A carriage runs along a beam, between bellows. On its left, a cover must fill the step between the carriage's narrow tower and the wider bellows. Datum: the axis of the quill, which stands upright in the tower, and the beam's underside; x to the left, y to the rear, z up.

- Tower: flat side at x 118, from y -105 back past y 253 and up past z 355.
- Carriage: a wall's edge at x 154 has M5 threads at y 57, z 20 and 160. Its top plate reaches z 223.
- The bellows' end frame needs a flat seat at x 156: a strip from y 14.5 to 36.5, starting at z -5, and one from z 214.5 to 236.5 running back to y 253. Of the upper strip, at least the top 10 mm must be backed.
- The beam and its end stops pass through y 90 to 250, z 0 to 213.
- 120 a year; no sharp step that catches a sleeve.

One flat wall has to do two jobs: lie on the carriage's edge and seat the bellows. At x 156 the 2 mm sheet does both. It is 5052, laser-cut, folded along three edges and welded at two seams.

The wall is cut away behind y 80 and below z 225. That leaves 10 mm in front of the beam and 12 mm over its end stops, and still backs the top 11.5 mm of the bellows' upper strip.

From the wall, faces run in to x 120, beside the tower. The front face goes 60 mm forward over 36 mm of depth, and the top rises 70 mm over the same depth, so sleeves slide off instead of catching. The rear face is square to the wall. Two M5 screws hold the cheek through 5.5 mm holes.

CAD program (CadQuery, mm):

```python
"""Left cheek. Here x runs to the right, so the brief's x 156 is x -156."""

import math
import cadquery as cq

X = cq.Vector(1, 0, 0)
QUILL_Y = 835
PAD_ROOM = 23  # from the beam to the carriage's wall and top plate
COVER_T = 2
BEAM_Y = (925, 1085)
BEAM_Z = (1755, 1930)
STONE_Y, STONE_H = (BEAM_Y[0] - QUILL_Y, BEAM_Y[1] - QUILL_Y), BEAM_Z[1] - BEAM_Z[0]
DECK_T = 25
WALL_T = 20
WING = 154
TOP_Z = (STONE_H + PAD_ROOM, STONE_H + PAD_ROOM + DECK_T)
MAIN_Y = (STONE_Y[0] - PAD_ROOM - WALL_T, STONE_Y[0] - PAD_ROOM)
TOWER_HALF = 118
TOWER_FRONT = -105
TOWER_HEM = -5
TOWER_KNEE = 355
CHEEK_HALF, CHEEK_Y, CHEEK_Z = WING + COVER_T, (-45, 253), 285
CLEAR = {3: 3.4, 4: 4.5, 5: 5.5, 6: 6.6, 8: 9, 10: 11}
SEAM_GAP = 0.2


def folded(t, out, *faces):
    """Sheet of thickness t behind the given outer faces, with bends of radius t.
    The first face looks along `out`; each later one is bent from the earlier face with which it shares an edge.
    Other shared edges are corner seams."""
    faces = [[cq.Vector(p) for p in face] for face in faces]
    sides = [list(zip(face, face[1:] + face[:1])) for face in faces]
    winding = [sum((a.cross(b) for a, b in side), cq.Vector()).normalized() for side in sides]
    inward = [[n.cross(b - a).normalized() for a, b in side] for n, side in zip(winding, sides)]
    normals = [winding[0] * math.copysign(1, winding[0].dot(out))]
    setback = {(i, e): 0.0 for i, face in enumerate(faces) for e in range(len(face))}
    seam, bends = dict(setback), []
    for j in range(1, len(faces)):
        i, e, f = next((i, e, f) for i in range(j) for e, s in enumerate(sides[i]) for f, r in enumerate(sides[j]) if s in (r, r[::-1]))
        u, v, n = inward[i][e], inward[j][f], normals[i]
        angle, convex, axis = math.pi - u.getAngle(v), v.dot(n) < 0, v.cross(u).normalized()
        setback[i, e] = setback[j, f] = (2 * t if convex else t) * math.tan(angle / 2)
        normals.append(n * math.cos(angle) + axis.cross(n) * math.sin(angle))
        bends.append((i, e, j, f, axis, math.degrees(angle), n * (-2 * t if convex else t)))
    for i, side in enumerate(sides):
        for j, other in enumerate(sides):
            if i == j:
                continue
            for e, f in ((e, f) for e, s in enumerate(side) for f, r in enumerate(other) if s in (r, r[::-1]) and not setback[i, e]):
                seam[i, e] = t / math.tan(inward[i][e].getAngle(inward[j][f]) / 2) + SEAM_GAP
    flats, pieces = [], []
    for i, face in enumerate(faces):
        flats.append([])
        for e, corner in enumerate(face):
            (u, p), (v, q) = ((inward[i][g], setback[i, g] + seam[i, g]) for g in ((e - 1) % len(face), e))
            c = u.dot(v)
            flats[i].append(corner + (u * (p - q * c) + v * (q - p * c)) * (1 / (1 - c**2)))
        pieces.append(cq.Solid.extrudeLinear(cq.Wire.makePolygon(flats[i], close=True), [], normals[i] * -t))
    for i, e, j, f, axis, angle, to_centre in bends:
        spans = []
        for k, g in ((i, e), (j, f)):
            count = len(faces[k])
            a, b = flats[k][g], flats[k][(g + 1) % count]
            relief = (b - a).normalized() * t  # where two bends meet
            if setback[k, (g - 1) % count] > 0:
                a = a + relief
            if setback[k, (g + 1) % count] > 0:
                b = b - relief
            spans.append(sorted((p - flats[i][e]).dot(axis) for p in (a, b)))
        a, b = flats[i][e] + axis * max(s[0] for s in spans), flats[i][e] + axis * min(s[1] for s in spans)
        profile = cq.Wire.makePolygon([a, b, b - normals[i] * t, a - normals[i] * t], close=True)
        pieces.append(cq.Solid.revolve(profile, [], angle, a + to_centre, a + to_centre + axis))
    return cq.Workplane(obj=pieces[0].fuse(*pieces[1:]).clean())


def strip(left, right):
    """The faces between two rows of points."""
    return [[left[k], right[k], right[k + 1], left[k + 1]] for k in range(len(left) - 1)]


out, root = -CHEEK_HALF, -(TOWER_HALF + COVER_T)
(front, rear), lintel = CHEEK_Y, TOP_Z[1] + 2
wall = [(out, y, z) for y, z in ((front, TOWER_HEM), (front, CHEEK_Z), (rear, CHEEK_Z), (rear, lintel), (STONE_Y[0] - 10, lintel), (STONE_Y[0] - 10, TOWER_HEM))]
rim = [(root, TOWER_FRONT, TOWER_HEM), (root, TOWER_FRONT, TOWER_KNEE), (root, rear, TOWER_KNEE), (root, rear, lintel)]

screw_holes = (
    cq.Workplane("YZ", origin=(out, 0, 0))
    .pushPoints([(sum(MAIN_Y) / 2, z) for z in (20, 160)])
    .circle(CLEAR[5] / 2)
    .extrude(COVER_T)
)

result = folded(COVER_T, X * out, wall, *strip(wall[:4], rim)).cut(screw_holes)
```
